Every track wheel of a small crawler mower turns on a fixed axle, clamped between two steel cheeks 76 mm apart by an M10 bolt from each side. Measured from the wheel's middle, two ball bearings of 20 mm bore sit from 8 to 22 mm on either side. Loose sleeves with an outside diameter of 28 mm then run from 22 to 37.6 mm, and the bolts must clamp the cheeks onto these sleeves. The wheel puts up to 2 kN across the axle, shared by the bearings, and skid turns push its rim sideways with up to 350 N at a radius of 79 mm, in wet and dirty surroundings. The yearly need is 3,600.

The bolts have to squeeze a stack of cheek, sleeve, inner ring, axle and back again, so the axle's length matters most. It is 74.6 mm long and ends 0.3 mm short of each sleeve; if it were longer, the cheeks would meet the axle and the bearings would stay loose. A collar 26 mm across and 16 mm wide parts the inner rings and carries the clamping force between them.

The seats are 19.99 mm, so the bearings slide on by hand. Each end is tapped M10, 22 mm deep. One cheek takes 1 kN plus 0.36 kN from the side push (350 N × 79 / 76). At the bearing, 23 mm in from it, the moment is 31 N m, or about 43 MPa beside the tapped hole. Free-cutting steel is ample for that and quick to turn and tap. Zinc plating keeps rust off.

The part in CadQuery (millimetres):

```python
"""Axle. Its collar parts the inner rings; the spacers stand 0.3 past its ends"""

import cadquery as cq

PLATE = 4
TRACK_Y = 394
BEARING_D = 20
COLLAR_D = 26
COLLAR_W = 16
AXLE_TAP = 22
AXLE_FIT = -0.01
BEAM_Y = 436
FORK_W = 2 * (BEAM_Y - PLATE - TRACK_Y)
STACK_W = FORK_W - 0.8  # a wheel set slides into its coated fork, and the axle bolts draw the cheeks in
AXLE_L = STACK_W - 0.6

end, seat = AXLE_L / 2, (BEARING_D + AXLE_FIT) / 2

axle = (
    cq.Workplane("XY")
    .cylinder(AXLE_L, seat)
    .faces("|Z")
    .edges()
    .chamfer(0.8)
    .union(cq.Workplane("XY").cylinder(COLLAR_W, COLLAR_D / 2))
)

# tapped M10
bore = (
    cq.Workplane("XZ")
    .polyline(
        [
            (0, end),
            (5, end),
            (5, end - AXLE_TAP),
            (4.25, end - AXLE_TAP),
            (4.25, end - AXLE_TAP - 5),
            (0, end - AXLE_TAP - 6.5),
        ]
    )
    .close()
    .revolve(360, (0, 0), (0, 1))
)

result = axle.cut(bore).cut(bore.mirror("XY"))
```
